Four identical posts stand on the plate carrier of a motorised drawer in a heat sealer. The front two hold height-adjustable rests; the rear two hold a sheet guard. Datum: the centre of the post's foot on the carrier, x outwards, y along the drawer.

Two M3 screws come up through the carrier at y = ±4.8 and stand 4 mm proud.

A rest is a channel, 16.4 mm wide inside, that slides on the post's inner side. An M3 thumb screw from outside clamps it anywhere between 7.5 and 21.5 mm high. The screw is 9 mm long and should end flush with the rest's 3 mm web. The guard bears on the post's outer face, with an M3 screw at 11 mm.

A hand may push sideways with 20 N on top of a raised rest, 44 mm up. The shut drawer brings the front posts beside a hot head whose shield is at x = −8.5; the frame's wall is at x = 9. Headroom is 47 mm.

Make 6,000 a year.

One post serves all four places because a single long slot suits both the thumb screw and the guard's screw. The slot is 3.5 mm wide and lets an M3 screw move from 6.5 to 22.5 mm, 1 mm beyond the rest's range at each end.

The section is 6 × 16 mm. The 6 mm plus the rest's 3 mm web make up the 9 mm screw, and 16 mm leaves 0.2 mm on each side in the channel. The height of 28 mm closes the slot with 3.75 mm of metal.

A 20 N push at 44 mm tips the post over its edge, 3 mm from the screws: 20 × 44 / 3 = 293 N, shared by two M3 screws. Their threads are 7.5 mm deep and run up beside the slot's lower end. At ±4.8 mm they keep 1.55 mm of wall to the slot and 1.7 mm to the outside.

Posts are sawn from 6061 flat bar, then slotted, drilled and tapped, and anodised black against wear from the sliding rests.

The part in build123d (millimetres):

```python
"""Upright."""

from build123d import *

UPRIGHT = (6, 16, 28)
UPRIGHT_PITCH = 9.6
UPRIGHT_SLOT = 3.5
UPRIGHT_TAP = 7.5
THUMB_Z = 7.5
REST_TRAVEL = 14
RIGHT = (1, 0, 0)
BACK = (0, 1, 0)
UP = (0, 0, 1)
DOWN = (0, 0, -1)
ABOVE, BELOW = (Align.CENTER, Align.CENTER, Align.MIN), (Align.CENTER, Align.CENTER, Align.MAX)


def on(point, axis=UP, x=None):
    return Plane(point, x or (BACK if axis[0] else RIGHT), axis).location


def holes(points, axis, d, depth):
    """Holes into a face that looks along axis."""
    with Locations(*[on(p, axis) for p in points]):
        Cylinder(d / 2, depth, align=BELOW, mode=Mode.SUBTRACT)


with BuildPart() as upright:
    Box(*UPRIGHT, align=ABOVE)
    with BuildSketch(Plane.YZ):
        SlotCenterPoint((0, THUMB_Z + REST_TRAVEL / 2), (0, THUMB_Z - 1), UPRIGHT_SLOT)
    extrude(amount=UPRIGHT[0], both=True, mode=Mode.SUBTRACT)
    holes([(0, s * UPRIGHT_PITCH / 2, 0) for s in (1, -1)], DOWN, 3, UPRIGHT_TAP)

result = upright.part
```
